A servo motor's position sensor is a unit with its own bearings. This is its fixed body. Heights (mm) count rearward from the motor's mounting pads; angles from the plug side, seen from the rear.

- Bearings: two of 12 x 21 x 5, bonded, from -3 to 2 and from 2.5 to 7.5, with a shim between.
- Code disc: 44 across, front face at 10. A glass mask, 6 x 8 x 0.5, sits 0.2 from it at radius 18, 0°, lit from below by a 4.7 lamp.
- Circuit board: 60 across, underside at 12.6; M3 screws on a 53 circle at 60°, 180° and 300°; 2 mm dowels on a 52 circle at 90° and 270°.
- Flat spring, 0.3 thick, on the pads, with an opening 26.8 across round the axis: M3 screws on a 32.8 circle at 60° and 240°. Side force 3 N. The spring's own M3 screws into the pads, on a 58 circle at 150° and 330°, go in from the rear past the body, with washers 7 across.
- Room: forward to -5 within a 43 bore.
- 20,000 a year.

Loads are a few newtons; what counts is how the mask, the bearings and the board lie to each other. The body is die cast in A380. Then its bearing seat, mask deck and post tops are turned in one clamping, so their errors don't add up.

The deck lies at 9.3 mm: the disc's 10 mm less the 0.2 mm gap and the 0.5 mm mask. The bearing seat is 21.02 mm, loose enough for a film of adhesive, and ends on a lip 1 mm thick. The boss round it is 26 mm across and reaches forward to -4 mm, into the room in the motor.

A wall with a 45.6 mm bore surrounds the disc with 0.8 mm of air and stops 1 mm under the board. Three posts and two dowel bosses grow out of that wall, clear of the disc. Two feet reach down to the spring at 0.3 mm. A sleeve under the deck holds the lamp square to the mask in a 4.8 mm bore.

The part in build123d (millimetres):

```python
"""Encoder base.

z runs rearward from the motor's mounting pads and x toward the plug side.
So the planes from forward() face the motor's rear here, and those from rearward() its front.
"""

import functools
import math
from build123d import *

STOCK = 0.4  # left on cast faces that are machined
LEAD_IN = 0.5
CORE_DRAFT = 1.6
BOSS_DRAFT = 2
ROOT_R = 0.8
RIB_DRAFT = 3
Z_TAPER = -92
Z_ENCODER = -95.5
BASE_ANGLE = 150
COUPLING_T = 0.3
FOOT_PCD = 32.8
ENCODER_BEARING = (12, 21, 5, 14.9, 18.4)  # 6801
ENCODER_SHIM = (20.98, 17, 0.5)  # between the outer rings, picked so that SCAN_GAP holds within 0.05
BEARING_HEIGHTS = (-3, -3 + ENCODER_BEARING[2] + ENCODER_SHIM[2])
BASE_D = 50.6
BASE_ROOM_D = 45.6
BASE_BOSS_D = 26
BASE_SEAT_D = 21.02
BASE_LIP = (18.6, 1)  # bore, thickness
DECK_T = 3
RIM_AIR = 1  # under the board
POST_PCD = 53
POST_ANGLE = 60
POST_D = 6.4
DOWEL = (2, 8)
DOWEL_PCD = 52
DOWEL_BOSS_D = 5
TRACK_R = 18
LAMP_BORE = 4.8
LAMP_HEIGHTS = (2.8, 8.8)
LAMP_SLEEVE_D = 8
DISC_T = 1
DISC_AT = 10
COUNT_MAGNET = (22, 1)
SCAN_GAP = 0.2
MASK = (6, 8, 0.5)  # bonded over the lamp in an optical jig, within 0.01 of its place from the bearing seat's axis
DECK_AT = DISC_AT - SCAN_GAP - MASK[2]
HUB_HEIGHTS = (Z_ENCODER - Z_TAPER, DISC_AT + DISC_T + COUNT_MAGNET[1])
BOARD_AT = HUB_HEIGHTS[1] + 0.6
BOTTOM = (Align.CENTER, Align.CENTER, Align.MIN)


def polar(radius, angle):
    return radius * math.cos(math.radians(angle)), radius * math.sin(math.radians(angle))


def ring_of(pcd, count, start):
    return [polar(pcd / 2, start + 360 * k / count) for k in range(count)]


def lean(length, draft):
    return abs(length) * math.tan(math.radians(draft))


def forward(z):
    return Plane.XY.offset(z)


def rearward(z):
    return Plane((0, 0, z), x_dir=(1, 0, 0), z_dir=(0, 0, -1))


FEET = ring_of(FOOT_PCD, 2, BASE_ANGLE - 90)
DOWELS = ring_of(DOWEL_PCD, 2, 90)
POSTS = ring_of(POST_PCD, 3, POST_ANGLE)


def outline(points):
    """A closed sketch through (u, v) or (u, v, corner radius)."""
    with BuildSketch() as sketch:
        Polygon(*[p[:2] for p in points], align=None)
        for u, v, radius in (p for p in points if len(p) == 3):
            fillet(sketch.vertices().sort_by_distance((u, v, 0))[0], radius)
    return sketch.sketch


def section(points):
    """Half of a round shape, through (r, z) or (r, z, corner radius)."""
    return Plane.XZ * outline(points)


def bore_section(path):
    """What a lathe takes out between a path and the axis."""
    return section([*path, (0, path[-1][1]), (0, path[0][1])])


def boss(plane, d, height, root=ROOT_R, crown=None):
    """A drafted round boss with a fillet at its root."""
    r, edge = d / 2 + lean(height, BOSS_DRAFT), (d / 2, height, crown) if crown else (d / 2, height)
    with BuildPart() as stud:
        revolve(section([(0, -0.5), (r + root + 0.1, -0.5), (r + root + 0.1, 0), (r, 0, root), edge, (0, height)]), Axis.Z)
    return plane * stud.part


BASE_PARTING = DECK_AT - DECK_T
BASE_END = BEARING_HEIGHTS[0] - BASE_LIP[1]
BASE_BORE_PATH = [
    (BASE_ROOM_D / 2, BOARD_AT + 1), (BASE_ROOM_D / 2, DECK_AT, 0.2), (BASE_SEAT_D / 2 + LEAD_IN, DECK_AT), (BASE_SEAT_D / 2, DECK_AT - LEAD_IN),
    (BASE_SEAT_D / 2, BEARING_HEIGHTS[0], 0.2), (BASE_LIP[0] / 2, BEARING_HEIGHTS[0]), (BASE_LIP[0] / 2, BASE_END - 1),
]


@functools.cache
def encoder_base_casting():
    z_rim, z_deck, z_lip, z_post = BOARD_AT - RIM_AIR, DECK_AT + STOCK, BEARING_HEIGHTS[0] + STOCK, BOARD_AT + STOCK
    r_room, r_seat, r_lip, r_boss = BASE_ROOM_D / 2 - STOCK, BASE_SEAT_D / 2 - STOCK + 0.1, BASE_LIP[0] / 2 - STOCK, BASE_BOSS_D / 2
    with BuildPart() as base:
        revolve(section([
            (r_lip - 0.15, BASE_END), (r_boss, BASE_END), (r_boss + lean(BASE_PARTING - BASE_END, BOSS_DRAFT), BASE_PARTING, ROOT_R), (BASE_D / 2, BASE_PARTING),
            (BASE_D / 2 - lean(z_rim - BASE_PARTING, RIB_DRAFT), z_rim), (r_room, z_rim), (r_room - 0.2, z_deck, ROOT_R),
            (r_seat, z_deck), (r_seat - lean(z_deck - z_lip, CORE_DRAFT), z_lip, 0.5), (r_lip, z_lip),
        ]), Axis.Z)
        for spots, d in ((POSTS, POST_D), (DOWELS, DOWEL_BOSS_D)):
            with Locations(*[(x, y, BASE_PARTING) for x, y in spots]):
                Cone(d / 2 + lean(z_post - BASE_PARTING, BOSS_DRAFT), d / 2, z_post - BASE_PARTING, align=BOTTOM)
        with Locations(*FEET):
            add(boss(rearward(BASE_PARTING), POST_D + 1, BASE_PARTING - COUPLING_T))
        with Locations((TRACK_R, 0)):
            add(boss(rearward(BASE_PARTING), LAMP_SLEEVE_D + 2.6, BASE_PARTING - LAMP_HEIGHTS[0]))
    return base.part


with BuildPart() as base:
    add(encoder_base_casting())
    split(bisect_by=forward(BOARD_AT), keep=Keep.BOTTOM)
    revolve(bore_section(BASE_BORE_PATH), Axis.Z, mode=Mode.SUBTRACT)
    with Locations(*POSTS):
        Hole(3 / 2)  # M3
    with Locations(*DOWELS):
        Hole(DOWEL[0] / 2)
    with Locations((TRACK_R, 0)):
        Hole(LAMP_BORE / 2)
    with Locations(*FEET):
        Hole(3 / 2)  # M3

result = base.part
```
